The legs of a small lighting drone are hollow and stand on gravel, wet asphalt and vehicle roofs. This is the soft end of a leg. Datum: the leg's lower face.

- Leg: 11.3 mm outside; bore 7.8 mm at the face, narrowing to 7.6 mm 13 mm up.
- The ground is to be 3 mm below the face.
- A screw in the bore must be reached with a 4 mm driver while the pad is in place.
- It must stay on when the drone is dragged, yet be replaceable by hand.
- Hard landing: 200 N per leg.
- Sun, ozone, rain, -20 to 50 °C.
- Needed: 8,000 a year.

EPDM stands sun, ozone and frost, and can be pressed in one piece with its own fixing, so no glue is needed.

The disc is 15.5 mm across, 2.1 mm wider than the leg all round, with 1 mm radii that ride over edges. Its flat underside has about 115 mm², so 200 N gives 1.7 MPa. The leg's end is a ring of only about 52 mm² and presses into the disc with 3.8 MPa, which EPDM stands for the moment of a landing.

A plug 8.8 mm long goes up the bore. At 8.2 mm it is oversize by 0.4 to 0.5 mm, and four barbs add 0.35 mm a side. Each barb slopes gently upward and steeply below, so the plug pushes in more easily than it pulls out. The top is chamfered to start it.

A 6 mm hole runs right through for the driver, and lets water out of the leg. It is so much wider than the driver because rubber keeps its volume: squeezing the plug from 8.2 to 7.8 mm would close a 4.2 mm hole to between 3.4 and 3.7 mm, and further at the barbs. With the barbs' rubber counted in, a 5.5 mm hole would keep 4.0 to 4.2 mm, too little to spare for a rubber moulding; the 6 mm hole keeps about 4.7 mm. Its thinner wall presses on the bore with only a third to a half of what the wall round a 4.2 mm hole would. Four barbs instead of two, on twice the length, bring the grip back to between two thirds and nine tenths. The mould parts round the middle of the disc, away from the standing face.

The part in CadQuery (millimetres):

```python
"""Foot pad. z = 0 is the ground; the leg's lower face lies at z = 3, and the plug points up."""

import cadquery as cq

FOOT_BORE, PAD_D, PAD_T = 7.6, 15.5, 3
PAD_HOLE = 6  # for the driver; this is its size before the plug is squeezed
PAD_GRIP, PAD_BARBS, PAD_BARB_L, PAD_BARB = 0.6, 4, 2.2, 0.35  # the pad's plug: oversize; its barbs' count, length and height


def turned(*profile):
    """A half section revolved about z."""
    return cq.Workplane("XZ").polyline(profile).close().revolve(360, (0, 0, 0), (0, 1, 0))


pad = cq.Workplane("XY").circle(PAD_D / 2).extrude(PAD_T).edges("%CIRCLE").fillet(1)
r, top = (FOOT_BORE + PAD_GRIP) / 2, PAD_T + PAD_BARBS * PAD_BARB_L
barbs = [point for k in range(PAD_BARBS) for point in ((r, PAD_T + k * PAD_BARB_L), (r + PAD_BARB, PAD_T + k * PAD_BARB_L + PAD_BARB))]
pad = pad.union(turned((0, PAD_T), *barbs, (r, top - PAD_GRIP), (r - PAD_GRIP, top), (0, top)))
pad = pad.cut(cq.Workplane("XY").circle(PAD_HOLE / 2).extrude(top))

result = pad
```
